A layer is wanted between a drone's motor and the flat arm beneath it, to keep vibration from the gyroscope.

Datum: motor axis.
- Motor base: 27.9 mm across, with a flat underside 24.9 mm across and an 8 mm bearing bore in the middle.
- M3 screws on the diagonals, two on a 16 mm circle and two on a 19 mm circle. The pad should fit either way round.
- Cooling windows in the base lie between the screws, from 6.6 to 11.6 mm off the axis. Air must reach them.
- The screws clamp the pad between base and arm, and can take up to 2 mm of it.
- Speeds reach 28,000 rpm, thrust 9 N.
- The motor runs warm, outdoors.
- 12,000 pieces a year.

At 28,000 rpm an unbalanced rotor shakes at 467 Hz. A layer of TPU won't keep that out. With 40 MPa for TPU of 95 Shore A, and about 6,000 mm⁴ for the pad's face about a diameter, the pad resists rocking with 40 × 6,000 / 1.4 = 171,000 N mm/rad. Motor and propeller weigh about 34 g and have some 9 kg mm² about the pad, so they rock on it at about 700 Hz. A soft layer holds back only what lies above 1.4 times that, here about 1,000 Hz. The 467 Hz passes whole or even grows, and 2 mm of TPU would still give about 580 Hz. So the pad can only soften the motor's finer buzz. Against the 467 Hz, the propellers must be balanced and the gyroscope's board must stand on soft grommets. I make it 1.4 mm thick, within the 2 mm that the screws can take. How much it damps, and how well the screws stay loaded, is to be tested.

The pad is a ring with four lobes, one round each screw. Each lobe has a 3.3 mm radius and ends 12.8 mm from the axis, inside the motor's outline. Radial slots 3.4 mm wide cover both screw circles, so the pad can't be fitted wrongly. Between the lobes the outline draws in to about 7 mm from the axis, which leaves nearly all of each cooling window open to the side. The 9 mm centre hole clears the bearing bore.

It is injection-moulded flat, with the gate on the tip of a lobe, so that no gate mark lies on a seating face.

CAD program (CadQuery, mm):

```python
"""Motor pad."""

from math import cos, radians, sin
import cadquery as cq

CORED_HOLE = 3.4
MOTOR_HOLES = (8, 9.5)
MOTOR_PAD_T, MOTOR_PAD_HOLE, MOTOR_PAD_LOBE = 1.4, 9, 3.3
WAIST_RADIUS = 6


def on_circle(centre, radius, angle):
    """The point of a circle about centre, in a direction in degrees."""
    return (centre[0] + radius * cos(radians(angle)), centre[1] + radius * sin(radians(angle)))


def motor_seat(hole, slot, depth):
    """The centre hole and four radial slots."""
    return (
        cq.Workplane("XY")
        .circle(hole / 2)
        .polarArray(sum(MOTOR_HOLES) / 2, 45, 360, 4)
        .slot2D(MOTOR_HOLES[1] - MOTOR_HOLES[0] + slot, slot)
        .extrude(depth)
    )


# Four round lobes, joined by straight flanks and hollow waists
waist = (MOTOR_HOLES[1] * sin(radians(4)) + MOTOR_PAD_LOBE + WAIST_RADIUS) / cos(radians(41))
lobes = cq.Workplane("XY").moveTo(*on_circle(on_circle((0, 0), MOTOR_HOLES[1], 45), MOTOR_PAD_LOBE, 45 - 86))
for angle in range(45, 405, 90):
    centre = on_circle((0, 0), MOTOR_HOLES[1], angle)
    hollow = on_circle((0, 0), waist, angle + 45)
    following = on_circle((0, 0), MOTOR_HOLES[1], angle + 90)
    lobes = (
        lobes.threePointArc(on_circle(centre, MOTOR_PAD_LOBE, angle), on_circle(centre, MOTOR_PAD_LOBE, angle + 86))
        .lineTo(*on_circle(hollow, WAIST_RADIUS, angle + 266))
        .threePointArc(on_circle(hollow, WAIST_RADIUS, angle + 225), on_circle(hollow, WAIST_RADIUS, angle + 184))
        .lineTo(*on_circle(following, MOTOR_PAD_LOBE, angle + 4))
    )

pad = lobes.close().extrude(MOTOR_PAD_T).cut(motor_seat(MOTOR_PAD_HOLE, CORED_HOLE, MOTOR_PAD_T))

result = pad
```
